Two cross members carry the seat of a clinic chair; please design the one pattern used for both, 1,200 a year.

Each runs between two upright flat bars whose inner faces are 530 mm apart, and is welded to them. The bars are 40 mm high, and the bearer's top must be flush with theirs. The seat, a plywood board with a thin sheet below it, lies on top. It is held by two M8 screws from underneath, 200 mm either side of the middle, which pull the seat down hard.

The worst load is the 1,350 N that the seat must carry, all on one bearer at mid-span. The chair lives indoors and is wiped with disinfectant.

At mid-span the load gives 1,350 x 530 / 4 = 179 N m. A 40 x 40 x 2 mm tube in S235 sees about 51 MPa and sags roughly 0.3 mm. It matches the height of the side bars, so its top is flush with theirs. It is simply sawn square to 530 mm.

The seat screws would squeeze a bare tube. Each therefore passes through a steel sleeve inside the bearer. The upper wall has a 12.5 mm hole through which the 12 mm sleeve drops in, and the lower wall a 9 mm hole that clears the screw but carries the sleeve.

These holes are 65 mm from the ends, where bending is only a quarter of that at mid-span. They are drilled before welding, so they also let gas out once the side bars close the ends.

CAD program (FreeCAD, mm):

```python
"""Bearer, along Z with its middle at the origin; its top faces -Y."""

import FreeCAD as App
import Part
from FreeCAD import Vector

TUBE = 40
CORNER = 3
WALL = 2  # of the tube
BAR_T = 5  # thickness of the flat bars at its ends
M8_CLEAR = 9
CRUSH_HOLE = 12.5
SIDE_X = 290
INNER_X = SIDE_X - TUBE / 2
FRONT_Y = -280
TIE_X = INNER_X - BAR_T
SEAT_Y = -85
BEARERS_Y = (FRONT_Y, 80)
SEAT_SCREWS = [(x, y - SEAT_Y) for y in BEARERS_Y for x in (-200, 200)]
BEARER_HOLES = [(x, CRUSH_HOLE, M8_CLEAR) for x, y in SEAT_SCREWS[:2]]
size = TUBE
start = -TIE_X
end = TIE_X
holes = BEARER_HOLES


def rounded_bar(width, radius):
    bar = Part.makeBox(width, width, end - start, Vector(-width / 2, -width / 2, start))
    edges = [e for e in bar.Edges if abs(e.tangentAt(e.FirstParameter).z) > 0.9]
    return bar.makeFillet(radius, edges)


bore = rounded_bar(size - 2 * WALL, CORNER - WALL)
tube = rounded_bar(size, CORNER).cut(bore)
for z, near, far in holes:
    face = Vector(0, -size / 2, z)
    tube = tube.cut(Part.makeCylinder(near / 2, size / 2, face, Vector(0, 1, 0)))
    tube = tube.cut(Part.makeCylinder(far / 2, size, face, Vector(0, 1, 0)))

result = tube
Part.show(result)
```
